The housing holds the turning driver of a quarter-turn key lock in the door of an outdoor IP65 box, and stops the turn at both ends. On the lock axis, measured from the door's outer face, door and stiffening plate are 2.3 mm thick, and the door's 22.3 mm hole has flats 20.2 mm apart above and below; a 28 mm rubber washer lies on the face, squeezed to 0.8 mm; the driver's 16 mm head runs from 4.3 mm in front to 5.7 mm behind, its 11.7 mm stem carries an O-ring of 11.5 x 1.5 mm under the head, and a 4 mm cam starts 16.4 mm behind, with a 16.5 mm hub and an arm whose sides leave it at 60° either way, turning from hanging down to pointing right. The cam pulls inward with 45 N, the key may apply 2 N·m, and 4,000 are made a year.

Thread, flats, stepped bore and stops in one small part suit a zinc die casting. Two slides that part on the flats form the M22 x 1.5 thread. The bore is cored and reamed, and the part is chromed against weather.

The 28 mm bezel covers the washer, and a nut clamps the housing from inside. Flats 19.9 mm apart keep it from turning with the key. The body ends 17 mm under the bezel, which leaves the cam 0.2 mm of float.

Behind it a 4 mm deep rim leaves 210° open, so the arm, which takes 120°, turns 90°. At 2 N·m the rim's end takes about 215 N on 1.15 x 3.8 mm, or 50 MPa. The rim is 19.9 mm across so that the nut, with a core of 20.4 mm, passes over it.

A 14.2 mm seat squeezes the O-ring's cord from 1.5 to about 1.2 mm. The ledge around the seat carries the 45 N pull.

CAD program (build123d, mm):

```python
"""Lock housing; z = 0 is the bezel's underside, 0.8 mm in front of the door's outer face. z points out of the door, y up."""

from math import cos, radians, sin, tan
from build123d import *

LOCK_THREAD = 22
LOCK_FLATS = 19.9
LOCK_PLAY = 0.3
BEZEL, BEZEL_FACE, BEZEL_H, BEZEL_RIM = 28, 22, 3.5, 1
LOCK_LENGTH = 17
DRIVER = 16
DRIVER_H = 10
STEM = 12
RING_SEAT, RING_SEAT_H = 14.2, 2.1  # for an 11.5 x 1.5 O-ring
DRIVER_SEAT = BEZEL_H - DRIVER_H
CAM = 4
CAM_HUB = 16.5
CAM_SHOULDER = 60
CAST_FILLET = 0.3
UP = (Align.CENTER, Align.CENTER, Align.MIN)
CUT = Mode.SUBTRACT


def disc(diameter, z0, z1, at=((0, 0),), mode=Mode.ADD, taper=0):
    """Round bosses or holes from z0 to z1; a taper narrows them toward z1."""
    radius, height = diameter / 2, abs(z1 - z0)
    with Locations(*at), Locations(Plane((0, 0, z0), (1, 0, 0), (0, 0, z1 - z0))):
        if taper:
            Cone(radius, radius - height * tan(radians(taper)), height, align=UP, mode=mode)
        else:
            Cylinder(radius, height, align=UP, mode=mode)


def level(part, z):
    """The edges that lie at height z."""
    return part.edges().filter_by(Plane.XY).filter_by_position(Axis.Z, z - 0.01, z + 0.01)


def lock_section(play=0):
    """The lock's thread with its two flats."""
    with BuildSketch() as section:
        Circle((LOCK_THREAD + play) / 2)
        Rectangle(BEZEL, LOCK_FLATS + play, mode=Mode.INTERSECT)
    return section.sketch


end = -LOCK_LENGTH
with BuildPart() as housing:
    with BuildSketch(Plane.XZ):
        Polygon((0, 0), (BEZEL / 2, 0), (BEZEL / 2, BEZEL_RIM), (BEZEL_FACE / 2, BEZEL_H), (0, BEZEL_H), align=None)
    revolve(axis=Axis.Z)
    extrude(lock_section(), end)
    disc(LOCK_FLATS, end, end - CAM, taper=1)  # the stop rim passes through the nut's thread
    fillet(level(housing, 0).sort_by(SortBy.LENGTH)[:-1], CAST_FILLET)
    # The ends of what stays of the rim stop the cam's shoulders after a quarter turn
    with BuildSketch(Plane.XY.offset(end)):
        sweep = [radians(a) for a in (CAM_SHOULDER, -45, -90 - CAM_SHOULDER)]
        Polygon((0, 0), *[(BEZEL * cos(a), BEZEL * sin(a)) for a in sweep[::-1]], align=None)
        Circle(CAM_HUB / 2 + 0.5)
    extrude(amount=-CAM, mode=CUT)
    disc(DRIVER + LOCK_PLAY + 0.4, BEZEL_H, DRIVER_SEAT, mode=CUT, taper=1)
    disc(RING_SEAT, DRIVER_SEAT, DRIVER_SEAT - RING_SEAT_H, mode=CUT, taper=2)
    fillet(level(housing, DRIVER_SEAT - RING_SEAT_H).sort_by(SortBy.LENGTH)[-1], CAST_FILLET)
    disc(STEM, end, DRIVER_SEAT, mode=CUT)

result = housing.part
```
